Two uprights hold the bridge of a table robot over its rack; this is the right-hand one. Datum: y rearward from the front covers' seam, z up from the bench.

- **Cheek below:** the upright stands in a groove 43 mm wide (y 326 to 369), 7.94 mm deep, floor at z 45, and should lie flush. M5 screws come from inside through slots at y 337 and 358, which let them stand at z 115 to 127 and 140 to 152.
- **Setting:** the bridge must also go 25 mm higher than those slots allow.
- **Beam:** a bar's end meets the inner face, with M4 threads at y 347.3, z 206.5 and 235. Nothing may stand out on the outside there.
- **Covers:** the front one ends at y 322 and the top at z 243.7. The rear one has its inner face at y 393.5 with a 1.6 mm bend radius, and wraps round to M3 screws at y 385.5, z 207 and 232.
- **Load:** 30 N down, 2 N m tipping forward, 20 N sideways at z 206.

40 a year.

The groove's depth sets the thickness: 7.94 mm aluminium plate lies flush with the cheek. The outline is flat, so it is cut by laser, then countersunk and tapped in a jig and powder coated.

The foot is 42.4 mm wide, which slides in the 43 mm groove. Above z 179 the plate widens to close the beam's end, from y 322 to 391.9. It stops there to clear the rear cover's bend.

Three rows of M5 threads stand 25 mm apart, at z 90, 115 and 140. The upper two rows serve the normal height and the lower two lift the bridge by 25 mm.

Sideways force governs. In the raised setting 20 N acts 91 mm above the upper screws. Across the section that the two threads leave, that gives under 6 MPa.

The beam's two M4 screws are countersunk from outside, and the rear cover's M3 screws have threads in the plate.

The part in CadQuery (millimetres):

```python
"""Right upright, drawn flat: x and y here are the brief's y and z, and z runs outward from the inner face."""

import cadquery as cq

SHEET = 1.52  # all covers
BEND_R = 1.6
GROOVE_Y = (326, 369)
UPRIGHT_T, UPRIGHT_FOOT, UPRIGHT_NECK = 7.94, 64, 179
UPRIGHT_HOLES = [(y, z) for z in (140, 115, 90) for y in (337, 358)]
BEAM_FRONT, BEAM_BACK = 322, 395
WEB_Y, WEB_T, WEB_Z, WEB_H = 342.5, 9.525, 185, 57.15  # flat bar inside the beam
WEB_MID = WEB_Y + WEB_T / 2
BEAM_TOP = WEB_Z + WEB_H + SHEET
WEB_END_SCREWS = (206.5, 235)
HOOD_EAR_SCREWS = [(BEAM_BACK - 9.5, z) for z in (207, 232)]
CLEAR = {2: 2.4, 2.5: 2.9, 3: 3.4, 4: 4.5, 5: 5.5}  # ISO 273 medium


def countersunk(body, points, m):
    """For ISO 10642 heads."""
    return body.pushPoints(points).cskHole(CLEAR[m], 2.3 * m, 90)


front, back, rear = GROOVE_Y[0] + 0.3, GROOVE_Y[1] - 0.3, BEAM_BACK - SHEET - BEND_R
plate = (
    cq.Workplane("XY")
    .polyline([
        (front, UPRIGHT_FOOT),
        (back, UPRIGHT_FOOT),
        (back, UPRIGHT_NECK),
        (rear, UPRIGHT_NECK),
        (rear, BEAM_TOP),
        (BEAM_FRONT, BEAM_TOP),
        (BEAM_FRONT, UPRIGHT_NECK),
        (front, UPRIGHT_NECK),
    ])
    .close()
    .extrude(UPRIGHT_T)
    .edges("|Z")
    .filter(lambda e: front - 0.1 < e.Center().x < back + 0.1)
    .fillet(3.5)
)
plate = (
    plate.faces(">Z")
    .workplane(origin=(0, 0, 0))
    .pushPoints(UPRIGHT_HOLES)
    .hole(5)
    .pushPoints(HOOD_EAR_SCREWS)
    .hole(3)
)
plate = countersunk(plate, [(WEB_MID, z) for z in WEB_END_SCREWS], 4)

result = plate
```
